- Closes an unused grease port on the end of a linear carriage, and helps clamp the end seal's steel plate.
- Datum: the outer side of that plate, which is 0.5 mm thick and has a 6.5 mm hole.
- Directly under the plate is a brass nut, 7.7 mm long, threaded M6 x 0.75. Its thread starts 1 mm below the nut's outer face; above that it is bored to 6.5 mm.
- A grease channel crosses behind the nut and must stay open.
- The rubber round the port leaves a recess 9.8 mm wide. The head may stand up to 6 mm above the plate.
- The user removes it with a hand tool to fit a nipple.
- 200,000 a year, in grease and dust.

With a 6.5 mm hole to cover and a 9.8 mm recess to fit, the head is 8 mm wide. It bears on 0.75 mm of plate all round and leaves 0.9 mm to the rubber. It is 3 mm high and domed, so fewer chips catch on it.

A 4 mm hexagon socket, 2.2 mm deep, takes a common key and leaves 0.8 mm of head beneath it.

The shank is 7.7 mm long. Less the plate, it reaches 7.2 mm into the nut and stops 0.5 mm short of the grease channel. A plain neck under the head, 0.75 mm long, lets the head seat before the thread runs out.

Headed and rolled parts suit 200,000 a year: 23MnB4 steel, cold headed in two blows, thread rolled, hardened to 30 HRC and blackened.

The model, in CadQuery:

```python
"""Port plug. Button head on a rolled M6 x 0.75 thread; it bears on z = 0."""

import math

import cadquery as cq

PORT = 6
PORT_PITCH = 0.75
HEAD_D, HEAD_H, HEAD_RIM, HEAD_FLAT, SOCKET = 8, 3, 0.7, 5.6, 4
SOCKET_DEPTH, PLUG_L = 2.2, 7.7

r, neck, lead = PORT / 2, (PORT - 0.65 * PORT_PITCH) / 2, 0.6 * PORT_PITCH
rim, flat = (HEAD_D / 2, HEAD_RIM), (HEAD_FLAT / 2, HEAD_H)
plug = (
    cq.Workplane("XZ")
    .moveTo(0, HEAD_H)
    .lineTo(0, -PLUG_L)
    .lineTo(r - lead, -PLUG_L)
    .lineTo(r, lead - PLUG_L)
    .lineTo(r, -PORT_PITCH)
    .lineTo(neck, -PORT_PITCH)
    .lineTo(neck, 0)
    .lineTo(HEAD_D / 2, 0)
    .lineTo(*rim)
    .tangentArcPoint(flat, relative=False)
    .close()
    .revolve(360, (0, 0), (0, 1))
)
socket = (
    cq.Workplane("XY", origin=(0, 0, HEAD_H))
    .polygon(6, SOCKET / math.cos(math.pi / 6))
    .extrude(-SOCKET_DEPTH)
)

result = plug.cut(socket)
```
